Between a toy robot's metal deck and its controller case, 23 mm above, a housing must take a drawer with six AA cells, about 140 g, and pass the case's clamping screws down to the deck. From the middle of the deck's front edge, four M4 screws run down at x ±32, y 4 and 100; the drawer slides in from the rear, measures 57.6 x 19.3 mm and 101.5 mm long with sides that taper 0.5°, and its cap closes the opening at y 104. On top the drawer has a springy barb, 12 mm wide, 1.4 mm high and 3 mm long, whose square back must catch 4.6 mm inside the opening. Plan for 20,000 a year and for children who pull hard.

A deep pocket with posts beside it is a moulding job, and ABS is tough enough for drops and a drawer used daily. The mould parts at half height, and a slide from the rear forms the pocket.

The pocket is 58.2 x 19.6 mm at its mouth: 0.3 mm of play on each side of the drawer and 0.3 mm in height. It tapers 0.5° like the drawer, so the fit closes only at the end and the slide comes free. A chamfer guides the drawer in.

The barb snaps into a 13.5 x 3.8 mm window in the roof. The window's rear edge is 4.2 mm from the mouth, which leaves the barb 0.4 mm to drop in.

Posts round the four screws carry the clamping force past the thin pocket. The rear screws are so close to the drawer that only 0.7 mm of wall remains there, a spot to watch in moulding. Ribs and a rail run along both flanks.

The model, in CadQuery:

```python
"""Battery box."""

import math
import cadquery as cq

CASE_SCREWS = [(x, y) for y in (4, 100) for x in (32, -32)]
BOX_HALF, BOX_L, BOX_H, POST_R, POST_HOLE_D = 30.5, 104, 23, 4, 4.3
POCKET_W, POCKET_H, POCKET_END, POCKET_R, MOUTH_CHAMFER = 58.2, 19.6, 1.8, 1, 0.6  # at the mouth
RIB_Y, RIB_X, RIB_T, RIB_HALF = (28, 44, 60, 76), 35.5, 1.6, 10.5
RAIL_X, RAIL_T, RAIL_RUNOUT, GUSSET_Y = 33.5, 3.6, 8, 93
LATCH_W = 12
BARB_H, BARB_RAMP, BARB_LAND = 1.4, 30, 0.6  # its back is square, and a pull on the drawer turns it further into the box's window
LEDGE_L = 4.2
LATCH_PLAY = 0.4
DRAFT = 1
FINE_DRAFT = 0.5
ROOT_R = 0.5


def both_sides(half):
    """The corners of a symmetric outline from those of its +x half."""
    return [*half, *[(-c[0], *c[1:]) for c in half[::-1]]]


def box_pocket():
    mouth = cq.Workplane("XZ", origin=(0, BOX_L, BOX_H / 2))
    pocket = (
        mouth.rect(POCKET_W, POCKET_H)
        .extrude(BOX_L - POCKET_END, taper=FINE_DRAFT)
        .edges("not(<Y or >Y)")
        .fillet(POCKET_R)
        .faces("<Y")
        .edges()
        .fillet(ROOT_R)
    )
    flare = (
        cq.Sketch()
        .rect(POCKET_W + 2 * MOUTH_CHAMFER, POCKET_H + 2 * MOUTH_CHAMFER)
        .vertices()
        .fillet(POCKET_R + MOUTH_CHAMFER)
        .reset()
    )
    return pocket.union(
        cq.Workplane("XZ", origin=(0, BOX_L, BOX_H / 2))
        .placeSketch(flare)
        .extrude(MOUTH_CHAMFER + 0.2, taper=45)
    )


BARB_L = BARB_LAND + BARB_H / math.tan(math.radians(BARB_RAMP))

middle = (0, 0, BOX_H / 2)
post_x, post_y = CASE_SCREWS[0]
back_y = CASE_SCREWS[2][1]
back_r = POST_R - 0.2
back_dy = math.sqrt(back_r**2 - (post_x - BOX_HALF) ** 2)  # where the back posts meet the side walls
box = (
    cq.Workplane("XY", origin=middle)
    .moveTo(-post_x, post_y - POST_R)
    .lineTo(post_x, post_y - POST_R)
    .threePointArc((post_x + POST_R, post_y), (post_x, post_y + POST_R))
    .lineTo(BOX_HALF, post_y + POST_R)
    .lineTo(BOX_HALF, back_y - back_dy)
    .threePointArc((post_x + back_r, back_y), (BOX_HALF, back_y + back_dy))
    .lineTo(BOX_HALF, BOX_L + 1)
    .lineTo(-BOX_HALF, BOX_L + 1)
    .lineTo(-BOX_HALF, back_y + back_dy)
    .threePointArc((-post_x - back_r, back_y), (-BOX_HALF, back_y - back_dy))
    .lineTo(-BOX_HALF, post_y + POST_R)
    .lineTo(-post_x, post_y + POST_R)
    .threePointArc((-post_x - POST_R, post_y), (-post_x, post_y - POST_R))
    .close()
    .extrude(BOX_H / 2, taper=DRAFT)
)
box = box.cut(
    cq.Workplane("XY", origin=(0, BOX_L, 0)).box(4 * BOX_HALF, 10, 2 * BOX_H, centered=(True, False, False))
)

for y in RIB_Y:
    rib = (
        cq.Workplane("XY", origin=middle)
        .center((RIB_X + BOX_HALF - 1) / 2, y)
        .rect(RIB_X - BOX_HALF + 1, RIB_T)
        .extrude(RIB_HALF, taper=DRAFT)
        .edges("|Y and >Z")
        .edges(">X")
        .fillet(3)
    )
    box = box.union(rib).union(rib.mirror("YZ"))

rail = [(BOX_HALF - 0.5, RIB_Y[0] - RAIL_RUNOUT), (RAIL_X, RIB_Y[0]), (RAIL_X, RIB_Y[-1]), (BOX_HALF - 0.5, RIB_Y[-1] + RAIL_RUNOUT / 2)]
gusset = [(BOX_HALF - 0.5, GUSSET_Y), (post_x + POST_R - 1, CASE_SCREWS[2][1] - 1)]
for band in (rail, gusset):
    box = box.union(
        cq.Workplane("XY", origin=middle)
        .polyline(both_sides(band))
        .close()
        .extrude(RAIL_T / 2, taper=DRAFT)
    )

box = box.cut(
    cq.Workplane("XY", origin=middle)
    .pushPoints(CASE_SCREWS)
    .circle(POST_HOLE_D / 2)
    .extrude(BOX_H / 2, taper=-FINE_DRAFT)
)
box = box.mirror("XY", middle, union=True)

window_l = BARB_L + 2 * LATCH_PLAY
box = box.cut(
    cq.Workplane("XY", origin=(0, BOX_L - LEDGE_L - window_l, BOX_H - 2))
    .box(LATCH_W + 1.5, window_l, 2, centered=(True, False, False))
)
box = box.cut(box_pocket())

result = box
```
